This is the core of a drone's left control surface, which gets a 0.4 mm skin bonded on above and below and swings 25° up and down on a flexible strip along its top front edge. The hinge line is swept 20° and crosses an opening 292 mm wide across the span, between the wing's fixed part and a tip fin, with the wing's rear face 1 mm ahead of the hinge; a 1.5 mm control plate passes right through the surface, 42 mm outboard of the opening's inner side and from 13 to 25 mm behind the hinge in the direction of flight. Air loads reach 0.16 N m about the hinge, weight this far aft upsets the balance, and 300 are needed a year.

The skins carry the load, and the core only has to hold them apart and weigh little. Its volume is about 31 cm³. In solid laminate that would be over 40 g at the very tail, so it is foam, sawn and then milled to section.

The top is flat for the upper skin. The core is 5.7 mm thick 6 mm behind the hinge and tapers to 0.6 mm at 33 mm, so the skins nearly meet at the rear edge.

Ahead of the thickest point the underside is bevelled at about 45°. When the surface swings 25° down, its lower corner still clears the wing's face by more than 3 mm. A square front would run into it.

The ends are cut along the direction of flight and leave 2 mm to the wing and 3 mm to the fin at rest. The hinge is swept and rises toward the tip, and the surface droops 2.5° at rest, so when it swings 25° down, its outer rear corner moves 1.7 mm toward the fin. A gap of 2 mm would leave only 0.3 mm, which a small error in bonding uses up, and the surface would then rub; 3 mm leaves 1.3 mm at full swing. The designers of both skins and of the flexible strip are asked to take 1 mm off their outer ends, so that these end flush with the core; until the skins are cut, they still leave only 0.3 mm. The right surface takes the same skins and strip and nears its fin just as far, so the designer of its core is asked for the same cut. A 1.6 mm slot runs through the core for the control plate, which gives the glue 0.05 mm on each side.

The model, in CadQuery:

```python
"""Left elevon's core, drawn as the right one and mirrored at the end.

The hinge's frame, before mirroring: x outboard along the hinge from the opening's inner side, y forward, z = 0 on top of the hinge strip."""

import math
import cadquery as cq

HINGE_ROOT = (205, 478, 81.8)
HINGE_TIP = (497, 583, 86.7)
HINGE_GAP = 1
TAPE_T = 0.125
ELEVON_X, ELEVON_CHORD, ELEVON_T, ELEVON_EDGE, ELEVON_BEVEL, ELEVON_SKIN = (207, 494), 33, 6.5, 1.4, 5, 0.4  # its outer end is 3 mm from the fin, which it nears as it swings down
HORN_X = 247
HORN_T = 1.5
HORN_TAB = (13, 25)


def at(x, station, z):
    return cq.Vector(x, -station, z)


HINGE_WAY = (at(*HINGE_TIP) - at(*HINGE_ROOT)).normalized()
HINGE_SWEEP = math.degrees(math.atan2(HINGE_TIP[1] - HINGE_ROOT[1], HINGE_TIP[0] - HINGE_ROOT[0]))
along_hinge = lambda x: (x - HINGE_ROOT[0]) / HINGE_WAY.x
ELEVON_ENDS = [along_hinge(x) for x in ELEVON_X]
AFT = cq.Vector(math.sin(math.radians(HINGE_SWEEP)), -math.cos(math.radians(HINGE_SWEEP)), 0)  # the air's way in the hinge's frame
ELEVON_BELLY = -HINGE_GAP - ELEVON_BEVEL  # where it is thickest
elevon_under = lambda y: -TAPE_T - ELEVON_EDGE - (ELEVON_T - ELEVON_EDGE) * (ELEVON_CHORD + y) / (ELEVON_CHORD + ELEVON_BELLY)
ELEVON_TAPER = math.degrees(math.atan2(ELEVON_T - ELEVON_EDGE, ELEVON_CHORD + ELEVON_BELLY))
CORE_TOP, LOWER_SKIN_T = -TAPE_T - ELEVON_SKIN, ELEVON_SKIN / math.cos(math.radians(ELEVON_TAPER))
ELEVON_SECTION = [(-HINGE_GAP, CORE_TOP), (-ELEVON_CHORD, CORE_TOP), *((y, elevon_under(y) + LOWER_SKIN_T) for y in (-ELEVON_CHORD, ELEVON_BELLY)), (-HINGE_GAP, CORE_TOP - 0.6)]
HORN_SLOT = HORN_T + 0.1


def between_ends(front, rear):
    """The elevon's length between two lines of the hinge's frame, its ends along the air's way."""
    return [(ELEVON_ENDS[i] + y * AFT.x / AFT.y, y) for i, y in ((0, rear), (1, rear), (1, front), (0, front))]


def horn_slot():
    front, rear = HORN_TAB
    middle = cq.Vector(along_hinge(HORN_X), 0, 0) + AFT * ((front + rear) / 2)
    return (
        cq.Workplane("XY", origin=(0, 0, -10))
        .moveTo(middle.x, middle.y)
        .slot2D(rear - front + HORN_SLOT, HORN_SLOT, HINGE_SWEEP - 90)
        .extrude(10)
    )


def make_right_elevon():
    """Its foam core; a skin is bonded on above and below."""
    ends = cq.Workplane("XY", origin=(0, 0, -10)).polyline(between_ends(0, -2 * ELEVON_CHORD)).close().extrude(20)
    return (
        cq.Workplane("YZ", origin=(-10, 0, 0))
        .polyline(ELEVON_SECTION)
        .close()
        .extrude(ELEVON_ENDS[1] + 30)
        .intersect(ends)
        .cut(horn_slot())
    )


result = make_right_elevon().mirror("YZ")
```
